Design one cheek of the forks that hinge a lifting deck to its scissor arms. Two cheeks make a fork, and all should be alike.

- Datum: the hinge pin's axis. The pin is 34.95 mm across.
- The cheek is welded to a cross rib whose face is 90 mm behind the axis and whose lower edge is 35.5 mm below it.
- The deck plate is 44.5 mm above the axis.
- The cheeks stand 33 mm apart. From the inner face of the outer one it is 37 mm to a beam.
- A locking plate for the pin is screwed on with two M8 screws, 24.5 mm from the axis toward the rib and 40 mm apart.
- Load: 7 kN upward on each fork.
- 120 a year.

Each cheek takes 3.5 kN, 90 mm from its weld. In 15 mm S355 plate with a root 71 mm high, that is 3,500 x 90 / 12,602 = 25 MPa. The thickness also leaves enough thread for the M8 screws.

The outline is laser-cut: a straight root that ends level with the rib's lower edge, running into a nose of 36.5 mm radius round the pin. The nose leaves 8 mm under the deck plate and about 19 mm of steel round the bore.

Welding would pull two tight bores out of line. So the bore is machined to 35.2 mm beforehand, and the cheeks are welded on a mandrel that lines them up. The pin then slides in without boring the finished deck. Both cheeks get the screw holes, so there is only one piece to cut and no left or right.

CAD program (build123d, mm):

```python
"""Deck lug."""

import math
from build123d import *

DECK_TOP = 600
MAT_T, DECK_T = 5, 6
DECK_UNDER = DECK_TOP - MAT_T - DECK_T
SKIRT_H = 80
DECK_SCREW_Y = 645
END_RIB_T = 20
JIG_PLAY = 0.2  # seats and pin holes are bored loose and welded on mandrels, which hold them in line within this
TRACK_T = 15
TRACK_ROLLER_D = 59
PIVOT_Y = -545
HIGH_Z = DECK_UNDER - TRACK_T - TRACK_ROLLER_D / 2
PIN_D = 35
PIN_FLAT = 5
LUG_T = 15
KEEPER_W = 24
KEEPER_PITCH = 40
SIDES = (-1, 1)
CUT = Mode.SUBTRACT


def holes(d, points):
    with Locations(*points):
        Circle(d / 2, mode=CUT)


def rims(builder, d):
    return builder.edges().filter_by(GeomType.CIRCLE).filter_by(lambda e: abs(2 * e.radius - d) < 1e-3).sort_by(Axis.Z)


def polar(r, degrees):
    return r * math.cos(math.radians(degrees)), r * math.sin(math.radians(degrees))


def turned(point, degrees):
    (c, s), (x, y) = polar(1, degrees), point
    return x * c - y * s, x * s + y * c


def belt(*lobes):
    """The face inside a belt laid anticlockwise round circles (x, y, radius)."""
    normals = [math.degrees(math.atan2(b[1] - a[1], b[0] - a[0]) - math.acos((a[2] - b[2]) / math.dist(a[:2], b[:2]))) for a, b in zip(lobes, lobes[1:] + lobes[:1])]
    on = lambda lobe, angle: Vector(lobe[:2]) + Vector(polar(lobe[2], angle))
    edges = []
    for k, lobe in enumerate(lobes):
        come, leave = normals[k - 1], normals[k]
        if lobe[2]:
            edges.append(Edge.make_three_point_arc(on(lobe, come), on(lobe, come + (leave - come) % 360 / 2), on(lobe, leave)))
        edges.append(Edge.make_line(on(lobe, leave), on(lobes[(k + 1) % len(lobes)], leave)))
    return Face(Wire(edges))


def keeper_holes(pin_d, toward, at=(0, 0)):
    return [tuple(Vector(at) + Vector(turned((pin_d / 2 - PIN_FLAT + KEEPER_W / 2, s * KEEPER_PITCH / 2), toward)))[:2] for s in SIDES]


def lug(outline, keeper, opening=None):
    """One cheek of a fork, about its pin. keeper: the direction in which the keeper plate lies."""
    with BuildPart() as cheek:
        with BuildSketch():
            add(outline)
            if opening:
                add(opening, mode=CUT)
            Circle((PIN_D + JIG_PLAY) / 2, mode=CUT)
            holes(8, keeper_holes(PIN_D, keeper))
        extrude(amount=LUG_T)
        chamfer(rims(cheek, PIN_D + JIG_PLAY), 0.8)
    return cheek.part


back, top, r = -DECK_SCREW_Y + END_RIB_T / 2 - PIVOT_Y, HIGH_Z - DECK_UNDER + SKIRT_H, 36.5

result = lug(belt((back, top, 0), (back, -top, 0), (0, 0, r)), 180)
```
